Please design the inner sleeve of a suction socket for an upper-arm stump. It seals on skin and hangs 35 N from it, in sweat, all day. Heights are from the bottom of the rigid cup's dome; angles run from the back toward the outer side.

The cup's inside is 77 x 66 mm at 25 mm up, 84 x 74 at 49 and 93 x 88 at 161. The stump there is 71 x 60, 78 x 68 and 87 x 82. The cup's rim falls from about 140 mm outside to 75 at the armpit and must not touch skin.

Two electrodes, 27 (upright) x 18 x 7 mm, sit 37 mm up at 0° and 222°, skin face 5.9 mm inside the cup. Each has a 30 x 21 x 1.2 mm flange 1.6 mm from that face. A 24 mm valve tube with a 30 mm flange clamps at 33 mm, 161°, on a flat of the cup that faces 156° and 6° down and lies 4 mm inside the cup's curve. Four 5 mm posts, with 10 mm heads on the skin side, pass at 106/71°, 80/165°, 64/255° and 67/325°. We need 120 a year.

The sleeve must stretch over fittings and seal on skin, so it is silicone, transfer moulded on a mandrel. Two jaws form the wall, a cap forms the dome, and the finished sleeve is peeled off.

The wall is 2.8 mm, which fills the gap between stump and cup with 0.1 mm of play. The top stands 8 mm above the cup's rim at the front and up to 14 at the back, so the rim can't touch skin.

Each electrode window is 26 x 17 mm, half a millimetre smaller a side than the case, so its lip grips all round. A groove holds the flange. There the sleeve thickens inward to a flat pad, faired into the wall, which leaves the electrode 0.3 mm proud toward the skin. The valve's hole is 23 mm for a 24 mm tube and lies in a flat, so the flange clamps evenly. The post holes are a plain 5 mm and seal by the squeeze of the posts' heads.

CAD program (FreeCAD, mm):

```python
"""Liner. Z points up, and the brief's heights start at Z = 137. X points to the back and -Y to the outer side; angles turn about the line X = 22, Y = 0."""

import math
import FreeCAD as App
import Part
from FreeCAD import Vector

SHELL_WALL = 3
SOCKET_TOP = ((212, -23, 75, -46, 46, 2.1), (234, -21, 77, -47, 47, 2.1), (262, -20, 79, -47, 47, 2.1), (298, -19, 80, -47, 47, 2.1))
SOCKET_ROWS = ((52, -40, 62, -32, 32, 2), (78, -40, 64, -34, 34, 2), (100, -40, 67, -38, 38, 2.2), (132, -38, 70, -41, 41, 2.1),
               (162, -34, 73, -44, 44, 2.1), (190, -28, 74, -45, 45, 2.1), *SOCKET_TOP)
LINER_ROWS = ((134, -19, 64, -36, 36, 2.1), (186, -21, 69, -40, 40, 2.1), *SOCKET_TOP)
LINER_WALL = 2.8
LINER_DOME = 28
LINER_PROUD = 11
LINER_PLAY = 0.1
BRIM_LINE = ((-56, 289), (-44, 273), (-26, 250), (-9, 234), (15, 219), (56, 212))
BRIM_CENTRE, LINER_TURN = 29, -10
VALVE_SPOT, VALVE_FACING = (168, 159), (156, 6)  # a spot: height, and angle from the back toward the outer side; facing: that angle, and the dip
VALVE_SINK = 8
VALVE_TUBE = 24
STRETCH = 0.5
VALVE_FLAT = -11.8
VALVE_FLANGE = (30, 1.2)
BINDER_SPOTS = ((243, 71), (217, 165))
BINDER_POST = 5
BINDER_SINK = 0.6
INNER_BINDER_SPOTS = ((201, 255), (204, 325))
ELECTRODE_SPOTS = ((174, 222), (174, 0))
ELECTRODE = (27, 18, 7)
ELECTRODE_FLANGE = (30, 21, 1.2)
ELECTRODE_SINK, FLANGE_Z, LINER_PAD, PAD_FAIRING = 5.8, 1.6, (33, 24, 0.3), 30


def sin(degrees):
    return math.sin(math.radians(degrees))


def cos(degrees):
    return math.cos(math.radians(degrees))


def frame(origin, x_dir, z_dir):
    return App.Placement(origin, App.Rotation(x_dir, z_dir.cross(x_dir), z_dir, "ZXY"))


def raised(place, height):
    """The frame moved along its own Z."""
    return place * App.Placement(Vector(0, 0, height), App.Rotation())


def placed(shape, place):
    return shape.transformed(place.toMatrix())


TO_X = frame(Vector(0, 0, 0), Vector(0, 1, 0), Vector(1, 0, 0))
UPRIGHT = frame(Vector(0, 0, 0), Vector(0, 0, 1), Vector(0, 1, 0))


def spline(points, first_way, last_way):
    """A cubic spline that passes the points at parameters 0, 1, 2 and so on, with the given derivatives at its ends."""
    second, last_but_one = points[0] + first_way * (1 / 3), points[-1] - last_way * (1 / 3)
    inner = [p * 6 for p in points[1:-1]]
    inner[0] = inner[0] - second * 1.5
    inner[-1] = inner[-1] - last_but_one * 1.5
    pivots = [3.5] + [4.0] * (len(inner) - 2) + [3.5]
    for i in range(1, len(inner)):
        inner[i] = inner[i] - inner[i - 1] * (1 / pivots[i - 1])
        pivots[i] -= 1 / pivots[i - 1]
    inner[-1] = inner[-1] * (1 / pivots[-1])
    for i in range(len(inner) - 2, -1, -1):
        inner[i] = (inner[i] - inner[i + 1]) * (1 / pivots[i])
    curve = Part.BSplineCurve()
    curve.buildFromPolesMultsKnots([points[0], second, *inner, last_but_one, points[-1]],
                                   [4] + [1] * len(inner) + [4], [float(k) for k in range(len(points))], False, 3)
    return curve.toShape()


def section(x, y0, y1, z0, z1, n, mid):
    """The outline across X at x: y0 to y1 wide at height mid, z0 to z1 high. n: 2 an ellipse, 6 nearly square."""
    y, half, edges = (y0 + y1) / 2, (y1 - y0) / 2, []
    for high in (z1 - mid, z0 - mid):
        turns = [k * math.pi / 400 for k in range(401)]
        rise = [abs(math.sin(t)) ** (2 / n) if 0 < k < 400 else 0 for k, t in enumerate(turns)]
        fine = [Vector(x, y + half * math.copysign(abs(math.cos(t)) ** (2 / n), math.cos(t)), mid + high * r) for t, r in zip(turns, rise)]
        run = [0]
        for a, b in zip(fine, fine[1:]):
            run.append(run[-1] + (b - a).Length)
        points = [fine[0]]
        for k in range(1, 12):
            s = run[-1] * k / 12
            i = sum(r <= s for r in run) - 1
            points.append(fine[i] + (fine[i + 1] - fine[i]) * ((s - run[i]) / (run[i + 1] - run[i])))
        points.append(fine[-1])
        way = Vector(0, 0, math.copysign(run[-1] / 12, high))
        edges.append(spline(points, way, way * -1))
    return Part.Wire(edges)


def domed(row, depth):
    """Rows that close an end with a dome."""
    x, y0, y1, z0, z1, n, mid = row
    y = (y0 + y1) / 2
    return [(x + depth * (1 - math.sqrt(1 - f * f)), y + (y0 - y) * f, y + (y1 - y) * f, mid + (z0 - mid) * f, mid + (z1 - mid) * f, n, mid)
            for f in (0.12, 0.2, 0.3, 0.4, 0.5, 0.6, 0.7, 0.8, 0.87, 0.93, 0.97, 0.99, 1)]


def even(rows, count):
    """Rows at even steps, on curves that pass through the given ones and never overshoot them."""
    steps = [math.hypot(b[0] - a[0], max(abs(v - u) for u, v in zip(a[1:5], b[1:5]))) for a, b in zip(rows, rows[1:])]
    rates = [[(v - u) / h for u, v in zip(a, b)] for a, b, h in zip(rows, rows[1:], steps)]
    slopes = [rates[0], *([2 * p * q / (p + q) if p * q > 0 else 0 for p, q in zip(a, b)] for a, b in zip(rates, rates[1:])), rates[-1]]
    out = []
    for i in range(count):
        s, k = i * sum(steps) / (count - 1), 0
        while k < len(steps) - 1 and s > steps[k]:
            s, k = s - steps[k], k + 1
        t, h = s / steps[k], steps[k]
        out.append([(1 + 2 * t) * (1 - t) ** 2 * a + t * (1 - t) ** 2 * h * p + t * t * (3 - 2 * t) * b + t * t * (t - 1) * h * q
                    for a, b, p, q in zip(rows[k], rows[k + 1], slopes[k], slopes[k + 1])])
    return out


def body(rows, wall=0.0, start=0, past=1.0):
    """A smooth upright solid through rows (height, y0, y1, z0, z1, n); start: the depth of a dome there.
    With wall: what lies that far inside; it runs past the open end."""
    count = len(rows) + 3 + 10 * bool(start)
    rows = [(*r, (r[3] + r[4]) / 2) for r in rows]
    near = [(rows[max(k - 1, 0)], rows[min(k + 1, len(rows) - 1)]) for k in range(len(rows))]
    rows = [(r[0], *(r[i] + wall * math.hypot(1, (b[i] - a[i]) / (b[0] - a[0])) * (1 if i % 2 else -1) for i in range(1, 5)), *r[5:])
            for r, (a, b) in zip(rows, near)]
    if start:
        first = rows[0]
        rows = domed((first[0] + wall, *first[1:]), start - wall) + rows[1:]
    if wall:
        last = rows[-1]
        rows[-1] = (last[0] + past, *last[1:])
    solid = Part.makeLoft([section(*r) for r in even(rows, count)], True, False, False, 8)
    return placed(solid, UPRIGHT)


def surface(solid, origin, direction):
    """Where a ray from inside leaves a body, and the normal there."""
    ray = Part.makeLine(origin, origin + direction * 200)
    point = max((v.Point for v in ray.common(solid).Vertexes), key=lambda p: (p - origin).dot(direction))
    face = min(solid.Faces, key=lambda f: f.distToShape(Part.Vertex(point))[0])
    return point, face.normalAt(*face.Surface.parameter(point))


def stump_body(wall):
    return body(LINER_ROWS, SHELL_WALL + LINER_PLAY + wall, start=LINER_DOME, past=wall)


def seat(solid, height, angle, facing=None):
    """A frame on the socket's or the liner's outside, with Z pointing out."""
    point, normal = surface(solid, Vector(22, 0, height), Vector(cos(angle), -sin(angle), 0))
    if facing:
        turn, dip = facing
        normal = Vector(cos(turn) * cos(dip), -sin(turn) * cos(dip), -sin(dip))
    return frame(point, Vector(0, 0, 1) - normal * normal.z, normal)


socket = body(SOCKET_ROWS)
stump = stump_body(0)
valve_seat = raised(seat(socket, *VALVE_SPOT, facing=VALVE_FACING), -VALVE_SINK)
binder_seats = [raised(seat(socket, *s), -BINDER_SINK) for s in BINDER_SPOTS]
binder_seats += [raised(seat(stump, *s), LINER_PLAY + SHELL_WALL - BINDER_SINK) for s in INNER_BINDER_SPOTS]
electrode_seats = [raised(seat(stump, *s), -ELECTRODE_SINK) for s in ELECTRODE_SPOTS]


def liner_body(wall=0.0):
    """What lies that far inside the liner's outside, with the flat for the valve."""
    cone = Part.makeCone(VALVE_FLANGE[0] / 2 + 1, 50, 10)
    cone.rotate(Vector(0, 0, 0), Vector(0, 0, 1), 90)  # the seam lies to the side, clear of the liner
    return stump_body(wall).cut(placed(cone, raised(valve_seat, VALVE_FLAT - wall)))


def rounded_rectangle(length, width, radius, z=0):
    x, y = length / 2 - radius, width / 2 - radius
    arcs = [Part.makeCircle(radius, Vector(cx, cy, z), Vector(0, 0, 1), turn, turn + 90)
            for cx, cy, turn in ((x, y, 0), (-x, y, 90), (-x, -y, 180), (x, -y, 270))]
    edges = []
    for a, b in zip(arcs, arcs[1:] + arcs[:1]):
        edges += [Part.makeLine(a.Vertexes[-1].Point, b.Vertexes[0].Point), b]
    return Part.Wire(edges)


def above_brim(lift, turn):
    """All that is trimmed off the top: the wall stands high over the shoulder and low in the armpit."""
    line = [Vector(x, y, 0) for x, y in BRIM_LINE]
    curve = Part.BSplineCurve()
    curve.interpolate(line)
    rest = Part.makePolygon([line[-1], Vector(90, line[-1].y, 0), Vector(90, 330, 0), Vector(-90, 330, 0), Vector(-90, line[0].y, 0), line[0]])
    face = Part.Face(Part.Wire([curve.toShape(), *rest.Edges]))
    waste = face.extrude(Vector(0, 0, 90)).fuse(face.extrude(Vector(0, 0, -90)))
    return placed(waste, App.Placement(Vector(BRIM_CENTRE, 0, lift), App.Rotation(Vector(0, 0, 1), turn)) * TO_X)


def liner_pads():
    pad = Part.makeLoft([rounded_rectangle(LINER_PAD[0] + fairing, LINER_PAD[1] + fairing / 3, 7, z)
                         for z, fairing in ((LINER_PAD[2], 0), (ELECTRODE_SINK + 1, PAD_FAIRING))], True)
    return [placed(pad, s) for s in electrode_seats]


def liner_hollow():
    room = liner_body(LINER_WALL)
    for pad in liner_pads():
        room = room.cut(pad)
    return room


def liner_openings():
    tube = Part.makeCylinder(VALVE_TUBE / 2 - STRETCH, 26, Vector(0, 0, -26))
    post = Part.makeCylinder(BINDER_POST / 2, 16, Vector(0, 0, -8))
    window = Part.Face(rounded_rectangle(ELECTRODE[0] - 2 * STRETCH, ELECTRODE[1] - 2 * STRETCH, 4 - STRETCH, -3)).extrude(Vector(0, 0, 12))
    flange = Part.Face(rounded_rectangle(*ELECTRODE_FLANGE[:2], 5.5, FLANGE_Z)).extrude(Vector(0, 0, ELECTRODE_FLANGE[2]))
    electrode = window.fuse(flange)
    return [placed(tube, valve_seat), *(placed(post, s) for s in binder_seats), *(placed(electrode, s) for s in electrode_seats)]


liner = liner_body().cut(liner_hollow())
liner = liner.cut(above_brim(LINER_PROUD, LINER_TURN))
for opening in liner_openings():
    liner = liner.cut(opening)

result = liner
Part.show(result)
```
